- Passes torque from a gear motor's shaft to the fixed collar of a leg's swing joint.
- Datum: the outer face of the collar's web, on the joint's axis.
- Web: 3.8 mm thick, with a 12 mm bore and six M2.5 threads on a 22 mm circle.
- Shaft: 8 mm, with two flats 6 mm apart that run from 5 mm below the datum to 5 mm above it. It must slide in at assembly and carry no side load from this joint.
- Room: a 34 mm cup round the axis; a cover closes it 5.2 mm above the datum, and the M2.5 cap heads, 2.5 mm high and 4.5 mm wide, must fit under it.
- Peak torque 2.5 N m, reversing at each step.
- Shut in, but with some damp.
- 12 pieces yearly.

Reversing torque on two small flats is the hard part. The flats touch over 8.5 mm of length. Each is 5.3 mm wide and loaded on one half, so the couple's arm is about 3.5 mm: 2.5 / 0.0035 = 710 N, with 63 MPa at the edge. Stainless steel 303 bears that without the flats wearing loose, and needs no coating against damp.

The hub is turned from both ends. Its bore, 8.02 mm with flats 6.02 mm apart, is broached straight through, which is why it has no floor. That close sliding fit passes torque and lets the shaft go in endways.

An 11.96 mm pilot centres the hub in the web and fills its thickness, so the flats are gripped there too. The flange is 27 mm across, just enough under screw heads on a 22 mm circle. It is 2.5 mm thick, which puts the heads' tops at 5 mm, under the cover. Six screws share 2.5 / 0.011 = 230 N, or 38 N each.

The part in FreeCAD (millimetres):

```python
"""Output hub. Its flange lies on z = 0."""

import math
import FreeCAD as App
import Part
from FreeCAD import Vector

CLEARANCE = {2: 2.2, 2.5: 2.7, 3: 3.2, 4: 4.3}
SLIP = 0.04
SNUG = 0.02
LEAD = 0.3  # lead-in chamfer
BEARING_W = 4
WAVE_H = 1.2
COLLAR_WEB = (BEARING_W + WAVE_H, 9)
HUB_D, HUB_T, HUB_BOSS, HUB_L, HUB_PCD = 27, 2.5, 12, 8.5, 22
HIP_HEAD = dict(d=26, length=39, pilot=12, screw=2.5, screws=6, shaft=8, out=16, flats=2, flat=10, cut=1)  # 26 mm heads are sold for 4.5 N m, and 6.5 for a short time


def rod(d, z0, z1):
    """A round piece about z, from z0 up to z1."""
    return Part.makeCylinder(d / 2, z1 - z0, Vector(0, 0, z0))


def rim(part, d, z):
    """The round edge of that diameter at that height."""
    return [e for e in part.Edges if isinstance(e.Curve, Part.Circle) and abs(e.Curve.Radius - d / 2) < 1e-3 and abs(e.Curve.Center.z - z) < 1e-3]


def flatted(d, flat, z0, z1, count=1):
    """A round bar with a flat that faces +x, and a second across from it if there are two."""
    bar = rod(d, z0, z1)
    for i in range(count):
        side = Part.makeBox(d, d, z1 - z0, Vector(d / 2 - flat, -d / 2, z0))
        side.rotate(Vector(0, 0, 0), Vector(0, 0, 1), 360 * i / count)
        bar = bar.cut(side)
    return bar


def circle_of(pcd, count, start=0):
    return [(pcd / 2 * math.cos(a), pcd / 2 * math.sin(a)) for a in (math.radians(start + 360 * i / count) for i in range(count))]


HUB_HOLES = circle_of(HUB_PCD, 6)

pilot, low = HUB_BOSS - SLIP, COLLAR_WEB[0] - COLLAR_WEB[1]
hub = rod(HUB_D, 0, HUB_T).multiFuse([rod(pilot, low, 0), rod(HUB_BOSS, HUB_T, low + HUB_L)]).removeSplitter()
hub = hub.makeChamfer(LEAD, rim(hub, pilot, low) + rim(hub, HUB_BOSS, low + HUB_L))
hub = hub.cut(flatted(HIP_HEAD["shaft"] + SNUG, HIP_HEAD["cut"], -HUB_L, HUB_L, HIP_HEAD["flats"]))
for x, y in HUB_HOLES:
    hub = hub.cut(Part.makeCylinder(CLEARANCE[2.5] / 2, HUB_T + 2, Vector(x, y, -1)))

result = hub
Part.show(result)
```
